Twenty-four of these a year carry the rubber treads of an outdoor cable crawler. The tread runs at 72 mm diameter, is 30 mm wide, and needs 8 mm of rubber. The shaft is 12 mm, with a 4 x 4 x 20 mm key centred on the wheel's mid-plane and standing 1.5 mm proud. On one side a 14.5 mm shaft collar ends 13 mm from the mid-plane; on the other a bearing starts at 17 mm, and only its inner ring, 15.8 mm outside, may be touched. The hub slides on over that bearing's journal. It carries 970 N and up to 10.5 N·m.

Eight millimetres of rubber under a 72 mm tread leave a rim of 56 mm. I make it 26 mm wide, so the rubber can wrap 2 mm round each side. Aluminium 6061-T6 is strong enough: 10.5 N·m at 6 mm radius is 1,750 N on the key, and over 16 x 1.5 mm of flat flank that is 73 MPa.

Rim, bore and boss are turned in one chucking, so the tread's seat runs true to the shaft. The boss is 4 mm long and 15.5 mm across, and so reaches the bearing's inner ring without touching the outer one. The bore is 12.03 mm to pass the journal.

The keyway is broached 1.8 mm deep through the whole length. It cuts open the boss's thin wall, which only has to space the bearing. Rim and bore edges have 0.5 mm chamfers.

The part in build123d (millimetres):

```python
"""Wheel hub."""

from build123d import *

LEAD_IN = 0.5
HUB_D, HUB_W = 56, 26  # the tyre wraps the hub's rim; its tread gives 10% under the wheel's load
HUB_BOSS_D, HUB_BOSS_L = 15.5, 4  # bears on the front bearing's inner ring
AXLE_D = 12
HUB_BORE = 12.03  # reamed over, to pass the front journal
KEY_B = 4
KEYWAY_HUB = 1.8
UNDER_TOP = (Align.CENTER, Align.CENTER, Align.MAX)


def keyway_section():
    with BuildSketch() as keyway:
        Rectangle(AXLE_D / 2 + KEYWAY_HUB, KEY_B, align=(Align.MIN, Align.CENTER))
    return keyway.sketch


with BuildPart() as hub:
    Cylinder(HUB_D / 2, HUB_W)
    with Locations((0, 0, -HUB_W / 2)):
        Cylinder(HUB_BOSS_D / 2, HUB_BOSS_L, align=UNDER_TOP)
    Hole(HUB_BORE / 2)
    rings = hub.edges().filter_by(GeomType.CIRCLE).group_by(SortBy.RADIUS)
    chamfer(rings[0] + rings[-1], LEAD_IN)
    extrude(keyway_section(), amount=HUB_W, both=True, mode=Mode.SUBTRACT)

result = hub.part
```
